- Front cover of a driverless pallet truck, over its pump and electrics. One person removes it. 300 a year.
- Datum: x forward from the body's rear edge, y from the centre, z from the floor.
- Below: a steel skirt, top at z 250, front face at x 402, corners of 85 mm radius.
- Behind: steel side walls, 740 over both. Their edge slopes from x 234 at z 250 to x 162 at z 701, then rounds into a deck with its top at z 744.
- The deck has a tongue out to x 242 within y ±122, underside at z 739.2. Switches hang below it up to x 207, y ±101.
- Fixing: M5 screws with 6.5 mm sleeves at x 232, z 328, one on each side. They go into tapped steel tabs inside the hood, whose outer faces stand at y ±365.2.
- Contents reach x 376 up to z 292, x 369 up to z 415, x 359 up to z 502, and x 327 up to z 570.
- A steel frame stands up behind the hood's lower edge and backs it: front face at x 397.2, top at z 262, within y ±244.
- It should feel firm when leaned on.

At 300 a year an injection mould this large would weigh on every hood, so I vacuum form it from ABS sheet over a single tool and trim the edges on a mill. The wall is 3 mm on average, which takes 6 mm sheet: the hood covers about 0.36 m² seen from the front, but the sheet stretches to about 0.69 m² over front, flanks, top and the waste below, and so thins to roughly half. It is pre-stretched to thin more evenly; the model draws the wall even.

Forming asks for draft and soft corners. The flanks and top draw in by 2.6° from the seam, the upright corners have 78 mm radius and the top edge 37 mm. The front is upright to z 320, in line with the skirt, then curves back on a 900 mm radius, which still clears the contents.

A large flat front would flex. A panel sunk 12 mm, with sides sloped at 15°, stiffens it.

The trimmed edge keeps 1.5 mm from the side walls and 0.6 mm from the skirt. The top slips under the deck's tongue with about 0.5 mm to spare, and a notch 224 mm wide clears the switches. The two side holes are 6.6 mm, so the screws clamp their sleeves and don't crush the plastic.

The model, in CadQuery:

```python
"""Hood."""

import math
import cadquery as cq

CLEAR = {3: 3.4, 4: 4.5, 5: 5.5, 6: 6.6, 8: 9, 10: 11}  # clearance holes
SIDES = (-1, 1)  # right, left
HALF_W = 370
FRONT_X = 402
HOOD_Z = 250
DECK_Z = 744
SHOULDER_R = 43
SHOULDER_Z = DECK_Z - SHOULDER_R
SEAM_X, DECK_FRONT = 234, 162  # the sloping seam between side wall and hood, at its foot and head
HOOD_T, HOOD_GAP, HOOD_LIFT, HOOD_DRAFT = 3, 1.5, 0.6, 2.6
HOOD_HALF, HOOD_TOP, HOOD_CORNER_R, HOOD_TOP_R = 369.3, 738.7, 78, 37
BOW_Z, BOW_R = 320, 900  # the front bows back above this height
RECESS_HALF, RECESS_TOP_HALF, RECESS_Z0, RECESS_Z1 = 212, 239, 316, 740  # of the sunk panel, before its draft
RECESS_R, RECESS_TOP_R, RECESS_DEPTH, RECESS_DRAFT, RECESS_RIM_R, RECESS_FLOOR_R = 36, 48, 12, 15, 7, 6  # blends that the hot sheet follows
HOOD_NOTCH_X, HOOD_NOTCH_HALF = 220, 112  # clears the deck controls
HOOD_SCREW_X, HOOD_SCREW_Z = 232, 328
SEAM_LEAN = math.atan2(SEAM_X - DECK_FRONT, SHOULDER_Z - HOOD_Z)


def beyond(point, way):
    """A block that fills the side of a plane through the point to which way points."""
    return cq.Workplane(cq.Plane(origin=point, normal=way)).box(2000, 2000, 1000, centered=(True, True, False))


def hood_form(inset):
    """The hood's outer shape, or what lies so far inside it, run on past its rim."""
    draft, top, back, low = math.tan(math.radians(HOOD_DRAFT)), DECK_Z + 20, DECK_FRONT - 30, HOOD_Z - 20
    bow = BOW_R - inset
    rise = math.asin((top - BOW_Z) / bow)
    crown = (FRONT_X - BOW_R + bow * math.cos(rise), top)
    middle = (FRONT_X - BOW_R + bow * math.cos(rise / 2), BOW_Z + bow * math.sin(rise / 2))
    form = (
        cq.Workplane("XZ")
        .moveTo(*crown)
        .lineTo(back, top)
        .lineTo(back, low)
        .lineTo(FRONT_X - inset, low)
        .lineTo(FRONT_X - inset, BOW_Z)
        .threePointArc(middle, crown)
        .close()
        .extrude(HALF_W + 30, both=True)
    )
    for s in SIDES:  # the flanks draw in from the seam
        form = form.cut(beyond((SEAM_X, s * (HOOD_HALF - inset), HOOD_Z), (draft * math.cos(SEAM_LEAN), s, draft * math.sin(SEAM_LEAN))))
    return (
        form.edges()
        .filter(lambda e: e.Center().x > 320 and abs(e.Center().y) > 300)
        .fillet(HOOD_CORNER_R - inset)
        .cut(beyond((DECK_FRONT, 0, HOOD_TOP - inset), (draft, 0, 1)))
        .faces(">Z")
        .edges()
        .filter(lambda e: e.Center().x > back + 1)
        .fillet(HOOD_TOP_R - inset)
    )


def recess_form(inset):
    """The space that the sunk panel takes out of the form."""
    depth = 125
    half = [(RECESS_HALF + inset, RECESS_Z0 - inset), (RECESS_TOP_HALF + inset, RECESS_Z1 + inset)]
    corners = half + [(-y, z) for y, z in reversed(half)]
    mouth = cq.Wire.makePolygon([cq.Vector(FRONT_X + 1, y, z) for y, z in corners], close=True)
    mouth = mouth.fillet2D(RECESS_R + inset, [v for v in mouth.Vertices() if v.Center().z < BOW_Z])
    mouth = mouth.fillet2D(RECESS_TOP_R + inset, [v for v in mouth.Vertices() if v.Center().z > RECESS_Z1 - 1])
    end = mouth.offset2D(-depth * math.tan(math.radians(RECESS_DRAFT)), "intersection")[0].translate(cq.Vector(-depth, 0, 0))
    bow = (
        cq.Workplane("XZ")
        .center(FRONT_X - BOW_R, BOW_Z)
        .circle(BOW_R - RECESS_DEPTH - inset)
        .extrude(HALF_W, both=True)
    )
    return cq.Workplane(obj=cq.Solid.makeLoft([mouth, end])).cut(bow)


def recess_floor(body, inset):
    """The floor face of the sunk panel."""
    spot = cq.Vertex.makeVertex(FRONT_X - RECESS_DEPTH - inset, 0, BOW_Z + 30)
    return min(body.faces().vals(), key=lambda f: f.distance(spot))


def hood_body(inset):
    """The form with its sunk panel."""
    body = hood_form(inset).cut(recess_form(inset))
    floor = recess_floor(body, inset)
    foot = floor.Edges()
    walls = [f for f in body.faces().vals() if not f.isSame(floor) and any(e.isSame(g) for e in f.Edges() for g in foot)]
    rim = [e for f in walls for e in f.Edges() if e.distance(floor) > 1]
    body = body.newObject(rim).fillet(RECESS_RIM_R - inset)
    return body.newObject(recess_floor(body, inset).Edges()).fillet(RECESS_FLOOR_R + inset)


notch = (
    cq.Workplane("XY")
    .box(100, 2 * HOOD_NOTCH_HALF, 40)
    .translate((-50, 0, 0))
    .rotate((0, 0, 0), (0, 1, 0), -math.degrees(SEAM_LEAN))
    .translate((HOOD_NOTCH_X, 0, HOOD_TOP))
)
screws = (
    cq.Workplane("XZ", origin=(HOOD_SCREW_X, 0, HOOD_SCREW_Z))
    .circle(CLEAR[6] / 2)
    .extrude(HALF_W + 1, both=True)
)

hood = (
    hood_body(0)
    .cut(hood_body(HOOD_T))
    .cut(beyond((0, 0, HOOD_Z + HOOD_LIFT), (0, 0, -1)))
    .cut(beyond((SEAM_X + HOOD_GAP, 0, HOOD_Z), (-math.cos(SEAM_LEAN), 0, -math.sin(SEAM_LEAN))))
    .cut(beyond((DECK_FRONT + HOOD_GAP, 0, HOOD_Z), (-1, 0, 0)))
    .cut(notch)
    .cut(screws)
)

result = hood
```
